Background: a sliding table is stopped at the ends of its travel by polyurethane buffers, which hit a steel striker plate hanging under the table's end tube. Two of these parts, one at each side edge of the striker, keep it from folding.

Datum: the end tube's outer face (inward positive) and its underside (down positive).

- End tube: 101.6 mm wide, 4.76 mm wall, flat underside from 9.5 to 92.1 mm inward.
- Striker: 25.4 mm thick, from 41.6 to 67.0 mm inward, hanging down to 155.5 mm.
- Buffer's centre: 119.5 mm down. It can hit either face of the striker, so nothing may stand in front of either face at that height.
- Force: 12 kN, shared by two parts, in either direction.
- Splashed with water.
- Yearly need: 80.

Each cheek takes 6 kN at a lever of 119.5 mm, which is 717 N m at the tube. The bending is greatest there and fades toward the bottom, so the shape is a tapered plate: 82.6 mm wide at the top and 25.4 mm at the bottom.

The top edge uses the whole flat of the tube's underside and stops where the corner radii begin. At 9.53 mm thick its section modulus is 9.53 × 82.6² / 6 = 10,800 mm³, so the stress is 66 MPa. S235 yields at 235 MPa. The bottom edge matches the striker's thickness.

It is cut flat from S235 plate, welded to tube and striker, and painted afterwards. It has no holes or bends. The outline is not symmetrical, but both cheeks stand the same way round, so one cut serves both sides.

The model, in CadQuery:

```python
"""Striker cheek. x is measured out from the table's middle and y up from the floor: the end tube's outer face is at x = 1000, its underside at y = 563.7."""

import cadquery as cq

LUG = 9.53
THICK = 12.7
PAD = 25.4
TRACK = 101.6
TABLE = 101.6
TABLE_WALL = 4.76
TRACK_HALF = 5000
TRACK_Z = 484
LOW_BEAM_Z = 241
SEAT_FACED = 15
RAIL_Z = TRACK_Z + SEAT_FACED
GUIDE_HEIGHT = 45
BLOCK_PAD = 7
TABLE_HALF = 1000
TABLE_TRAVEL = 3840
TABLE_OVERRUN = 20
TABLE_UNDER = RAIL_Z + GUIDE_HEIGHT + BLOCK_PAD + THICK
BUFFER_Z = LOW_BEAM_Z + 2 * TRACK
BUFFER = 80
TABLE_SPAN = TABLE_HALF - TABLE
STRIKER_LOW = BUFFER_Z - 36
STRIKER_Y = TRACK_HALF - TRACK - BUFFER - TABLE_OVERRUN - TABLE_TRAVEL  # its outer face

# x runs out along the table, y is the height
corner = 2 * TABLE_WALL
result = (
    cq.Workplane("XY")
    .polyline([
        (STRIKER_Y - PAD, STRIKER_LOW),
        (STRIKER_Y, STRIKER_LOW),
        (TABLE_HALF - corner, TABLE_UNDER),
        (TABLE_SPAN + corner, TABLE_UNDER),
    ])
    .close()
    .extrude(LUG)
)
```
